- This ring is the mouth of a lamp's carbide chamber. The water tank screws into it, and the joint must hold acetylene at 10 kPa.
- Datum: the top of the chamber's inward flange, 0.8 mm sheet with a 61 mm hole, 68.5 mm across outside.
- The tank's ring is 76 mm across. When closed, its flat face is 6.2 mm above the datum. Its male M56 × 2 thread runs from 2.2 mm above the datum to 6.5 mm below.
- A soft rubber gasket, 73 × 51.5 × 3 mm, lies under that face and needs 10 to 25% squeeze.
- It is opened and closed by hand at every refill, with wet hands and lime about.
- Carbide lumps up to 25 mm go in through it.
- Quantity: 200 a year.

The gasket has to seal under hand torque, so the ring presses it only with a narrow lip. The flange is 3 mm thick and the lip 0.7 mm high, which leaves 6.2 − 3.7 = 2.5 mm for 3 mm of rubber, a squeeze of 17%. The lip's face is 57 to 61.4 mm across, about 410 mm². Pressing the gasket's full width would load about 1,630 mm² and take four times the force.

It is turned from C360 brass, with lip, countersink and thread in one chucking so that seal and thread run true. The thread starts in a countersink, below the lip's face, so no thread edge cuts the rubber.

A 60.7 mm spigot enters the 61 mm hole with room for solder. It reaches 7 mm below the datum, covers the whole male thread, and keeps 2.35 mm of wall outside it. The 76 mm rim matches the tank's ring.

The part in OpenSCAD (millimetres):

```openscad
// Lower ring. Z = 0 is the top of its flange, 3 mm above the datum. Only the
// narrow lip presses the gasket, so that about 5 N m by hand closes the joint;
// the thread starts in a countersink below it.

$fn = 192;
eps = 0.01;

raw_play = 0.3; // on the diameter, between the spigot and the hole in the spun sheet, for solder
edge = 0.3; // broken edge
ring_d = 76;
ring_t = 3;
ring_edge = 0.6;
body_thread = 56;
body_engage = 10;
body_mouth = 57;
cone_hole = 61;
lip_d = 62;
lip_h = 0.7;

// Disc on Z = 0 with its top edge broken
module chamfered_disc(d, h) {
    rotate_extrude()
        polygon([
            [0, 0],
            [d / 2, 0],
            [d / 2, h - edge],
            [d / 2 - edge, h],
            [0, h]
        ]);
}

module flange() {
    rotate_extrude()
        intersection() {
            offset(r = ring_edge)
                offset(delta = -ring_edge)
                    translate([-ring_d / 2, -ring_t])
                        square([ring_d, ring_t]);
            translate([0, -ring_t - eps])
                square([ring_d, ring_t + 2 * eps]);
        }
}

module collar() {
    mirror([0, 0, 1])
        chamfered_disc(cone_hole - raw_play, body_engage);
}

module lip() {
    translate([0, 0, -eps])
        chamfered_disc(lip_d, lip_h + eps);
}

// Through hole with a 90 degree countersink in the top of the lip
module thread_hole() {
    sink = (body_mouth - body_thread) / 2;

    translate([0, 0, -body_engage - eps])
        cylinder(h = body_engage + lip_h + 2 * eps, d = body_thread);
    translate([0, 0, lip_h - sink - eps])
        cylinder(h = sink + 2 * eps, d1 = body_thread - 2 * eps, d2 = body_mouth + 2 * eps);
}

module ring() {
    difference() {
        union() {
            flange();
            collar();
            lip();
        }
        thread_hole();
    }
}

ring();
```
